Position switches outside a 16 mm air cylinder sense a ring magnet on its piston, and this part carries that magnet. The magnet is brittle: 15 mm outside, 8 mm inside and 4 mm long. The part slides onto a rod's spigot, 4.96 mm in diameter, against a shoulder 9 mm across. A piston 7 mm long is then screwed onto the same spigot and clamps it. The spigot is 15 mm long from the shoulder, so 8 mm is left for this part. Its front must also trap a soft ring, 14 mm outside with a 9.2 mm bore, that surrounds the shoulder. The cylinder runs on dry air at up to 7 bar, and 3,000 are built a year.

The holder must let the piston be screwed tight without crushing the magnet. It therefore has a hub that passes through the magnet and stands 4.1 mm behind the flange, 0.1 mm more than the magnet's length. The clamping force goes through the hub, and the magnet stays just free.

The hub is 7.9 mm across, which centres the magnet, and its 5 mm bore fits the spigot with 0.04 mm to spare. That leaves 1.45 mm of wall.

In front is a flange 3 mm thick and 15.9 mm across. It covers the soft ring's whole rear face, so the ring can't slip off the shoulder, and it clears the cylinder by 0.05 mm all round. The total length is 7.1 mm.

It is turned from 6061-T6 bar. Aluminium is light and doesn't draw the magnet's field away from the switches, as steel would.

CAD program (build123d, mm):

```python
"""Magnet holder."""

from math import radians, tan
from build123d import *

LEAD_IN = 0.3  # chamfer on mouths and ends
SPIGOT_D = 5
PISTON_D = 15.9
HOLDER_FLANGE, HOLDER_L, HOLDER_HUB_D = 3, 7.1, 7.9
ON_BASE = (Align.CENTER, Align.CENTER, Align.MIN)
DRILL_POINT = tan(radians(31)) / 2  # height of a 118 degree point, in diameters


def facing(at, way):
    """A hole's mouth at a point, looking out along a way."""
    return Plane(origin=at, z_dir=way).location


def hole_tool(*steps, point=False, mouth=None):
    """What a stepped hole takes away below z = 0: steps are (diameter, depth); mouth is a 90 degree countersink."""
    first, last = steps[0], steps[-1]
    corners = [(0, 0), (mouth / 2, 0), (first[0] / 2, (first[0] - mouth) / 2)] if mouth else [(0, 0), (first[0] / 2, 0)]
    for (d, depth), following in zip(steps, [*steps[1:], None]):
        corners += [(d / 2, -depth)] + ([(following[0] / 2, -depth)] if following else [])
    corners.append((0, -last[1] - point * DRILL_POINT * last[0]))
    with BuildPart(mode=Mode.PRIVATE) as tool:
        with BuildSketch(Plane.XZ):
            Polygon(*corners, align=None)
        revolve(axis=Axis.Z)
    return tool.part


with BuildPart() as holder:
    Cylinder(PISTON_D / 2, HOLDER_FLANGE, align=ON_BASE)
    Cylinder(HOLDER_HUB_D / 2, HOLDER_L, align=ON_BASE)
    rims = holder.edges().filter_by(GeomType.CIRCLE).sort_by(Axis.Z)
    chamfer([rims[0], rims[-1]], LEAD_IN)
    with Locations(facing((0, 0, 0), (0, 0, -1))):
        add(hole_tool((SPIGOT_D, HOLDER_L), mouth=SPIGOT_D + 2 * LEAD_IN), mode=Mode.SUBTRACT)

result = holder.part
```
